A folded solar panel is latched for launch to a bent bracket on the spacecraft's wall, and the bracket needs stiffening; two a year. The bracket is 8 mm aluminium 5052, 80 mm wide. Its foot and its arm enclose 63°, with a 12 mm inside bend radius. Measured from the sharp inner corner, the foot is 107 mm long and the arm 187 mm. The latch pulls square to the arm with 465 N, 156 mm from that corner, and rubber buffers squeezed by only 2 mm keep up this force. Two latch screws go in there from the inside of the arm, 10 mm either side of the middle; the foot's screws are 25 mm off the middle.

Bent plate alone is too soft for this job: 465 N at the latch would deflect the 8 mm arm by about 2.5 mm, more than the 2 mm squeeze that makes the force. A web on the centre line closes foot and arm into a triangle, so the plate is loaded on edge.

It is 8 mm aluminium 5052-H32 like the bracket, cut by laser and welded along both legs. On the foot it runs out to 105 mm, 2 mm short of the end. On the arm it stops at 135 mm, which leaves 21 mm to the latch screws for the key.

The tip toward the bend is cut off 22 mm from the corner. The bend's curve ends 12 / tan 31.5° = 19.6 mm from there, so the web touches only flat metal and needs no fitting.

CAD program (CadQuery, mm):

```python
"""Hold-down web.

The origin is the sharp outer corner of the bracket's bend, on the centre line of its width, and the foot runs toward -x.
The sharp inner corner, from which the lengths are measured, lies at x = -13.1, y = -8.
"""

import math

import cadquery as cq

ROOT_FOLD = 52
PANEL_FOLD = 169
HOLD_DOWN_T = 8
WEB_ARM, WEB_FOOT, WEB_RELIEF = 135, 105, 22  # a welded web makes a triangle of the panel's bracket

heading = math.radians(ROOT_FOLD - PANEL_FOLD)
way = (math.cos(heading), math.sin(heading))
bend = math.pi + heading  # the angle between the foot and the arm
corner = (-HOLD_DOWN_T / math.tan(bend / 2), -HOLD_DOWN_T)

result = (
    cq.Workplane("XY", origin=(*corner, 0))
    .polyline([
        (way[0] * WEB_RELIEF, way[1] * WEB_RELIEF),
        (-WEB_RELIEF, 0),
        (-WEB_FOOT, 0),
        (way[0] * WEB_ARM, way[1] * WEB_ARM),
    ])
    .close()
    .extrude(HOLD_DOWN_T / 2, both=True)
)
```
